- Covers the seam at a drone's tail and holds down the rear edge of its lid, which has no screws of its own over the last 147 mm. A foam seal pushes the lid up.
- Datum: axis of the cap's one M2.5 thread, at the top of its post; y forward, z up.
- Post: 6.4 mm across, joined to the body by a 6 mm web in front of it.
- Body rim, half widths: 17 at y = 2, 32 at y = 3, 41 at y = 8, 45 at y = 18. Its sides are upright, and its underside is at z = -6.
- Lid: flat edge with its top at z = 0, ending 1.3 mm inside the rim. Its middle rises from y = 15 forward, about 34 mm to each side of the centre line there and 37 mm at y = 19.
- Outdoors, in drizzle.
- 150 needed a year.

One screw has to hold a curved edge about 90 mm wide, so the cap must locate itself on the body. I give it a skirt that wraps the rim with 0.2 mm of play and reaches 1 mm below the body's underside. The skirt is 1.1 mm thick and runs 19 mm forward of the screw, round both corners.

The top is a 1.5 mm band whose underside lies at the lid's level, so tightening the screw presses the lid down. Its front edge is cut back in a smooth curve that clears the raised middle. On the centre line the band starts 7 mm ahead of the screw and laps the lid by 3.7 mm.

At the post the skirt swells into a 9 mm round with the same wall and play. I chamfer the outer top edge by 1 mm, except on this round. Sintered PA12 suits this thin, curved shape and needs no mould for 150 pieces.

CAD program (build123d, mm):

```python
"""Tail cap. Here y points aft; the screw's axis is at y = 133, and the top of its post at z = 139."""

from build123d import *

PLAY = 0.2  # round sintered pieces
RIM = [(0, -168), (19, -167.5), (31, -164), (39, -153), (44, -140), (47.5, -124), (51, -92), (52, -60), (52, -20), (51, 35),
       (49.5, 72), (47, 100), (45, 115), (41, 125), (32, 130), (17, 131), (0, 131)]  # half width, y
FLANGE_TOP = 139
TAIL_Y, TAIL_Z, TAIL_WALL, TAIL_SCREW, TAIL_BOSS_D = 114, (132, 140.5), 1.1, (0, 133), 6.4
TAIL_SEAM = [(40, 114), (33, 122), (22, 126)]
CLEAR = {1.6: 1.8, 2: 2.4, 2.5: 2.9, 3: 3.4}
ADD = Mode.ADD
CUT = Mode.SUBTRACT


def block(xs, ys, zs, mode=ADD, r=0):
    """A block between bounds, with upright edges of radius r. One number stands for a centred size."""
    (x0, x1), (y0, y1), (z0, z1) = (sorted(s) if isinstance(s, tuple) else (-s / 2, s / 2) for s in (xs, ys, zs))
    with BuildSketch(Plane.XY.offset(z0)) as base:
        with Locations(((x0 + x1) / 2, (y0 + y1) / 2)):
            RectangleRounded(x1 - x0, y1 - y0, r) if r else Rectangle(x1 - x0, y1 - y0)
    extrude(Plane.XY.offset(z0) * base.sketch_local, z1 - z0, dir=(0, 0, 1), mode=mode)


def rounds(d, spots, span, mode=ADD, axis="Z"):
    """Cylinders along an axis over span, at spots on the two other axes."""
    low, high = sorted(span) if isinstance(span, tuple) else (-span / 2, span / 2)
    mid = (low + high) / 2
    places = {"X": lambda a, b: Location((mid, a, b), (0, 90, 0)), "Y": lambda a, b: Location((a, mid, b), (90, 0, 0)), "Z": lambda a, b: Pos(a, b, mid)}
    with Locations(*[places[axis](*spot) for spot in spots]):
        Cylinder(d / 2, high - low, mode=mode)


def holes(d, spots, span, axis="Z"):
    rounds(d, spots, span, CUT, axis)


def prism(points, span, mode=ADD, axis="Z", radii=None):
    """An outline on the two other axes, extruded along an axis over span. radii rounds corners by their number."""
    low, high = sorted(span) if isinstance(span, tuple) else (-span / 2, span / 2)
    plane = {"X": Plane.YZ.offset(low), "Y": Plane.XZ.offset(-high), "Z": Plane.XY.offset(low)}[axis]
    extrude(plane * outline(points, radii), high - low, dir=plane.z_dir, mode=mode)


def outline(points, radii=None):
    with BuildSketch() as shape:
        with BuildLine():
            Polyline(*points, close=True)
        make_face()
        for k, r in (radii or {}).items():
            fillet(shape.vertices().sort_by_distance((*points[k], 0))[0], r)
    return shape.sketch


def mirrored(half):
    """A closed outline from its half at positive x."""
    return [*half, *[(-x, y) for x, y in reversed(half) if x]]


def plan(inset, z):
    """The rim's outline, set in by inset, as a face at height z."""
    points = [Vector(x, y, z) for x, y in RIM]
    knots = [0]
    for a, b in zip(points, points[1:]):
        knots.append(knots[-1] + (b - a).length)
    ends = [Vector(1, 0, 0), Vector(-1, 0, 0)]
    rim = Edge.make_spline(points, ends, parameters=knots, scale=False)
    moved = [p + Vector(0, 0, 1).cross(rim.tangent_at(p)) * inset for p in points]
    halves = [Edge.make_spline([Vector(s * p.X, p.Y, z) for p in moved], [e * s for e in ends], parameters=knots, scale=False) for s in (1, -1)]
    return Face(Wire(halves))


def slab(inset, zs, mode=ADD):
    extrude(plan(inset, zs[0]), zs[1] - zs[0], dir=(0, 0, 1), mode=mode)


seat = FLANGE_TOP
with BuildPart() as cap:
    slab(-PLAY - TAIL_WALL, TAIL_Z)
    chamfer(cap.edges().group_by(Axis.Z)[-1], 1)
    rounds(TAIL_BOSS_D + 2 * (PLAY + TAIL_WALL), [TAIL_SCREW], TAIL_Z)
    slab(-PLAY, (TAIL_Z[0], seat), CUT)
    block(120, (-180, TAIL_Y), (120, 150), CUT)
    prism(mirrored([(TAIL_SEAM[0][0], TAIL_Y - 5), *TAIL_SEAM]), (seat - 1, 150), CUT, radii={2: 8, 3: 20, 4: 20, 5: 8})
    holes(TAIL_BOSS_D + 2 * PLAY, [TAIL_SCREW], (TAIL_Z[0], seat))
    block(TAIL_BOSS_D, (TAIL_SCREW[1] - 5, TAIL_SCREW[1]), (TAIL_Z[0], seat), CUT)
    holes(CLEAR[2.5], [TAIL_SCREW], TAIL_Z)

result = cap.part
```
